- Task: stop a bogie's pivot pin from turning in its side plate, and from sliding inward.
- The pin ends in an unhardened neck of 42CrMo4, 36 mm across and 8 mm long, which stands out from the plate's flat outer face. The pin itself is 50 mm across.
- The plate has an M10 thread 46 mm straight below the pin's axis.
- A grease nipple in the middle of the pin's end must stay within reach.
- Torque: bush friction under 59 kN, taken as 0.15 at 25 mm radius, gives about 220 N m.
- The pin is pulled outward, together with this piece, when the bogie is taken off.
- Open to mud, stones and washing.
- Quantity: 640 a year.

The pin needs a lever that reaches the plate's thread. At 46 mm, 220 N m puts 4.8 kN on the screw, or 83 MPa in an M10's 58 mm² section. One screw is enough.

The flag is 8 mm S355, as thick as the neck is long, so it ends flush with the pin and leaves the nipple free. It is laser cut and welded to the neck, which makes pin and flag one piece to pull out. 42CrMo4 hardens and cracks beside a cold weld, so neck and flag are heated to about 250 °C first and cool slowly under a blanket. A 36.4 mm bore slips over the neck.

The eye is 62 mm across. That leaves a ring almost 13 mm wide round the weld, and the ring overlaps the plate beyond the 50 mm pin, so the pin cannot slide inward. The tab is 32 mm wide with an 11 mm hole, whose play takes up the welding error. Hollows of 8 mm radius join eye and tab without a notch.

The model, in CadQuery:

```python
"""Pin flag."""

import math
import cadquery as cq

PIN_NECK = 36
FLAG_T, FLAG_D, FLAG_TAB, FLAG_REACH, FLAG_SCREW = 8, 62, 32, 46, 10
CLEAR = {8: 9, 10: 11, 12: 13.5, 16: 17.5, 36: 37}

eye_r, tab_r = FLAG_D / 2, FLAG_TAB / 2

# The centre of the right-hand hollow, which touches both the eye and the tab
eye_reach, tab_reach = eye_r + FLAG_T, tab_r + FLAG_T
hollow_y = -(eye_reach**2 + FLAG_REACH**2 - tab_reach**2) / (2 * FLAG_REACH)
hollow_x = math.sqrt(eye_reach**2 - hollow_y**2)

# Where the hollow meets the eye and the tab
eye_x, eye_y = hollow_x * eye_r / eye_reach, hollow_y * eye_r / eye_reach
tab_x = hollow_x * tab_r / tab_reach
tab_y = -FLAG_REACH + (hollow_y + FLAG_REACH) * tab_r / tab_reach
waist = hollow_x - FLAG_T

flag = (
    cq.Workplane("XY")
    .moveTo(eye_x, eye_y)
    .threePointArc((0, eye_r), (-eye_x, eye_y))
    .threePointArc((-waist, hollow_y), (-tab_x, tab_y))
    .threePointArc((0, -FLAG_REACH - tab_r), (tab_x, tab_y))
    .threePointArc((waist, hollow_y), (eye_x, eye_y))
    .close()
    .moveTo(0, 0)
    .circle(PIN_NECK / 2 + 0.2)
    .moveTo(0, -FLAG_REACH)
    .circle(CLEAR[FLAG_SCREW] / 2)
    .extrude(FLAG_T)
)

result = flag
```
